In an outrunner motor the magnets sit inside a turning skirt, which must also close their magnetic circuit. Heights are in mm above the motor's mounting face.

- Fourteen magnets, 8 wide and 14 high, are bonded inside from 12 to 26. Their backs lie on a 45.7 circle, and about 1.1 T leaves each.
- Above, the skirt goes onto an aluminium spigot, 45.85 across, from 23.5 to 28.5. It ends under a rim 50 across, and should be flush with it. Up to 26 the spigot is a comb, whose teeth stand between the magnets.
- Motor leads pass beneath, up to a height of 9.
- Somewhere below the magnets there must be a place for balancing putty.
- Speed 8,000 rpm, from -10 °C upward.
- 8,000 a year.

The ring has to be magnetic, so it is mild steel, S235, turned from tube; little metal becomes chips.

With 50 mm outside and a 45.8 mm bore, the wall is 2.1 mm. Half of each magnet's flux passes along it: 1.1 T × 8 × 14 / 2, spread over 2.1 × 18.5 mm, is 1.6 T, short of where mild steel saturates. Centrifugal stress is only about 5 MPa, so magnetism sets the wall, not strength.

The bore is one plain diameter. It leaves 0.1 mm on the diameter for the magnets' glue, and 0.05 mm of press on the spigot. Frost loosens that press, since aluminium shrinks more than steel, so the joint also gets retaining compound.

The ring runs from 10 to 28.5 mm. Its lower end clears the leads by 1 mm and gives a 2 mm land for putty. Chamfers of 0.3 mm lead the spigot in.

The model, in build123d:

```python
"""Flux ring. The rotor's skirt. The land below the magnets takes the balancing putty."""

from build123d import *

BELL_D = 50
RING_Z = 10
RING_TOP = 28.5
RING_ID = 45.8  # 2.1 of steel returns a pole's flux at 1.6 T
LEAD_IN = 0.3
UP = (Align.CENTER, Align.CENTER, Align.MIN)

with BuildPart() as ring:
    with Locations((0, 0, RING_Z)):
        Cylinder(BELL_D / 2, RING_TOP - RING_Z, align=UP)
    Hole(RING_ID / 2)
    chamfer(ring.edges().filter_by(GeomType.CIRCLE), LEAD_IN)

result = ring.part
```
